One of a pair of links joins a cam-driven rocker to a breaker's main shaft, and this one also carries a lockout pin. Take the centre of the rocker's 12 mm roller pin as origin, with x toward the main shaft's 12 mm crank pin at (87, 0). The lockout pin stands at (-68.6, 54.5), square to the link, with a seat 10 in diameter that is pressed in and riveted. Its far tip runs in a slotted plate, which takes the closing latch's blow. About 18 mm from the link, the pin also pushes a light sprung coupler down 8 mm at the end of each closing, so the link feels that push and the pin's own inertia. The pair pushes with up to 2,000 N, shared equally, over 10,000 closings. Between the rocker's arm and the roller there is a gap of 6 mm for this link. In the same plane the camshaft carries a spacer 31 mm in diameter, which comes closest with the breaker open, its centre then at (-36.1, -1.4). Indoors, greased; 1,500 a year.

All three axes are parallel and the room is a 6 mm slot, so a flat link cut from 5 mm S355 plate does the job and leaves 0.5 mm each side. Laser cutting needs no tool for the odd outline. The three holes are then reamed in one jig, because their spacing sets both the linkage and the place of the lockout pin.

The two working eyes have a radius of 12 mm round 12 mm holes. With 1,000 N the eye's net section carries 1,000 / (12 x 5) = 17 MPa, so stiffness and bearing area count for more than strength.

The arm to the lockout pin narrows from the roller eye to a 7 mm radius at an elbow, then widens to 10 mm round the pin's seat. The elbow leads the arm round the camshaft's spacer with 3 mm to spare; a straight arm between the same two ends would run 3 mm into it. The narrow middle saves mass that would swing at each stroke. The wide end leaves 5 mm of metal round the riveted hole. Yellow-passivated zinc protects it.

CAD program (OpenSCAD, mm):

```openscad
// Lockout link. Its pin stands before the closing latch while the breaker is closed.

$fn = 96;

function polar(centre, radius, angle) = centre + radius * [cos(angle), sin(angle)];

function heading(a, b) = atan2(b[1] - a[1], b[0] - a[0]);

// The point ra from a and rb from b, left (1) or right (-1) of the way from a to b.
function meet(a, ra, b, rb, side) =
    let (d = norm(b - a))
    polar(a, ra, heading(a, b) + side * acos((ra * ra + d * d - rb * rb) / (2 * ra * d)));

// A point in the coordinates of a piece that lies at origin, turned by turn.
function seen_from(origin, point, turn = 0) =
    polar([0, 0], norm(point - origin), heading(origin, point) - turn);

O = [0, 0];
GAP = 11;
WIPE = 4;
MAIN = [172, 132];
PIVOT = [70, 43];
LEVER_REAR = 70;
LEVER_FRONT = 102;
POLE_CRANK = 36;
POLE_LINK = 65;
DRIVE_CRANK = 55;
DRIVE_LINK = 87;
ROCKER = [172, 218];
ROCKER_ARM = 66;
PIN_D = 12;
EYE_R = 12;
LEVER_TILT = asin((GAP + WIPE) / 2 / LEVER_REAR);
LEVER_PIN = polar(PIVOT, LEVER_FRONT, LEVER_TILT);
LEVER_PIN_SHUT = polar(PIVOT, LEVER_FRONT, -LEVER_TILT);
CRANK_PIN = meet(MAIN, POLE_CRANK, LEVER_PIN, POLE_LINK, 1);
CRANK_PIN_SHUT = meet(MAIN, POLE_CRANK, LEVER_PIN_SHUT, POLE_LINK, 1);
MAIN_TURN = heading(MAIN, CRANK_PIN) - heading(MAIN, CRANK_PIN_SHUT);
DRIVE_PIN_SHUT = polar(MAIN, DRIVE_CRANK, -MAIN_TURN / 2);
ROLLER_SHUT = meet(ROCKER, ROCKER_ARM, DRIVE_PIN_SHUT, DRIVE_LINK, 1);
HORN = seen_from(ROLLER_SHUT, [292, 232], heading(ROLLER_SHUT, DRIVE_PIN_SHUT));
LOCKOUT_SHUT = [298, 258];
LOCKOUT_SEAT_D = 10;
LOCKOUT_EYE_R = 10;
LOCKOUT = seen_from(ROLLER_SHUT, LOCKOUT_SHUT, heading(ROLLER_SHUT, DRIVE_PIN_SHUT));
LINK_T = 5;
tip = 7;

// Two round ends and the tangents between them.
module arm(a, ra, b, rb) {
    hull() {
        translate(a) circle(r = ra);
        translate(b) circle(r = rb);
    }
}

module holes(d, places) {
    for (p = places) translate(p) circle(d = d);
}

linear_extrude(height = LINK_T)
    difference() {
        union() {
            arm(O, EYE_R, [DRIVE_LINK, 0], EYE_R);
            arm(O, EYE_R, HORN, tip);
            arm(HORN, tip, LOCKOUT, LOCKOUT_EYE_R);
        }
        holes(PIN_D, [O, [DRIVE_LINK, 0]]);
        holes(LOCKOUT_SEAT_D, [LOCKOUT]);
    }
```
